Design the piece that joins the tops of a stacker's two mast uprights and carries its sensor head. Measure y from the mast's middle and x forward from the uprights' front faces.

- Uprights: 119 mm deep and 50 wide, outer faces at y = ±365.
- A cross plate, 10 thick, lies on the uprights' front faces (x = 0 to 10). It ends 50 below the uprights' tops and supports the piece from below. The head sits on a face 20 below the tops.
- Head screws, M6: x = 24 and 66, y = ±140.
- Levelling studs of the navigation laser, M6: (28, −45), (68, −45), (48, 50).
- Cables with M12 plugs, 15 in diameter, pass at (41, −70).
- A screwdriver must reach the head from below at (60, ±105).
- The carriage moves between the uprights, so stay out of there. The head's chin hangs at x = 84. Keep within y = ±450.
- The head weighs under 5 kg, but the laser must not wobble. 300 a year.

The two given heights leave exactly 30 mm, so I use 30 mm S355 plate, cut by plasma. At that thickness it is a stiff base for the laser and takes blind threads.

From above it is a wide bracket. A bar runs across the front, out to x = 81, and an ear reaches back round the outside of each upright over its full depth. The ears stand 1 mm off the uprights, so the plate drops over the welded mast, and they hold the tops from spreading. Between the uprights nothing reaches behind their front faces.

The seven M6 threads are 18 mm deep, three diameters. They are drilled and tapped after welding, so weld distortion doesn't shift the pattern.

A 25 mm hole lets the M12 plugs through one after another. Two 20 mm holes give the screwdriver its way. These three are drilled too, since plasma cuts no clean hole that is narrower than the plate is thick. The outer corners are rounded at up to 60 mm.

The part in FreeCAD (millimetres):

```python
"""Mast collar. Here x is 164 more than in the brief: the uprights' front faces are at MAST_FRONT. z runs up from the plate's underside."""

import math
import FreeCAD as App
import Part
from FreeCAD import Vector

PITCH = {3: 0.5, 4: 0.7, 5: 0.8, 6: 1, 8: 1.25, 10: 1.5, 12: 1.75, 16: 2}
MAST_FRONT, MAST_Y = 164, 365  # faces of an upright
MAST_DEEP = 119
MAST_BACK, MAST_X = MAST_FRONT - MAST_DEEP, MAST_FRONT - MAST_DEEP / 2
COLLAR_T = 30
COLLAR_FRONT = 245
COLLAR_EAR = 415
NAV_X = 222
HEAD_SCREWS = [(x, y) for x in (-34, 8) for y in (-140, 140)]
HEAD_CABLE = (-17, -70)
HEAD_CABLE_D = 25
DRIVER_WAY_D = 20
CAP_SCREWS = [(2, -105), (2, 105)]
NAV_STUDS = [(-30, -45), (10, -45), (-10, 50)]


def shifted(points, by):
    return [(u + by[0], v + by[1]) for u, v in points]


def both_v(half):
    """Corners and their mirror images in v."""
    return [*half, *[(u, -v, r) for u, v, r in reversed(half)]]


def outline(corners):
    """A face with these corners, each rounded by its radius."""
    points, arcs = [Vector(u, v, 0) for u, v, r in corners], []
    for k, (p, (_, _, radius)) in enumerate(zip(points, corners)):
        come = (p - points[k - 1]).normalize()
        go = (points[(k + 1) % len(points)] - p).normalize()
        half_turn = come.getAngle(go) / 2
        reach = radius * math.tan(half_turn)
        middle = p + (go - come).normalize() * (radius / math.cos(half_turn) - radius)
        arcs.append((p - come * reach, middle, p + go * reach))
    edges = []
    for (start, middle, end), (following, _, _) in zip(arcs, arcs[1:] + arcs[:1]):
        if (end - start).Length > 1e-6:
            edges.append(Part.Arc(start, middle, end).toShape())
        edges.append(Part.LineSegment(end, following).toShape())
    return Part.Face(Part.Wire(edges))


def drill(part, places, diameter, depth):
    """Holes in the part, from each place down its z."""
    return part.cut([Part.makeCylinder(diameter / 2, depth, p - Vector(0, 0, depth)) for p in places])


def tap(part, places, size, depth):
    """Blind tapped holes, drilled three pitches deeper than the thread."""
    part = drill(part, places, size, depth)
    return drill(part, places, size - PITCH[size], depth + 3 * PITCH[size])


def at_z(points, z):
    return [Vector(u, v, z) for u, v in points]


COLLAR_WAY, DRIVER_WAYS = shifted([HEAD_CABLE], (NAV_X, 0)), shifted(CAP_SCREWS, (NAV_X, 0))
HEAD_TAPS = shifted(HEAD_SCREWS + NAV_STUDS, (NAV_X, 0))
COLLAR_TAP = 18

collar = outline(both_v([
    (MAST_FRONT, -MAST_Y - 1, 0),
    (MAST_BACK, -MAST_Y - 1, 0),
    (MAST_BACK, -MAST_Y - 22, 8),
    (MAST_X - 15, -COLLAR_EAR, 40),
    (MAST_FRONT + 15, -COLLAR_EAR, 60),
    (COLLAR_FRONT, -MAST_Y, 20),
])).extrude(Vector(0, 0, COLLAR_T))
collar = tap(collar, at_z(HEAD_TAPS, COLLAR_T), 6, COLLAR_TAP)
collar = drill(collar, at_z(COLLAR_WAY, COLLAR_T), HEAD_CABLE_D, COLLAR_T)
collar = drill(collar, at_z(DRIVER_WAYS, COLLAR_T), DRIVER_WAY_D, COLLAR_T)

result = collar
Part.show(result)
```
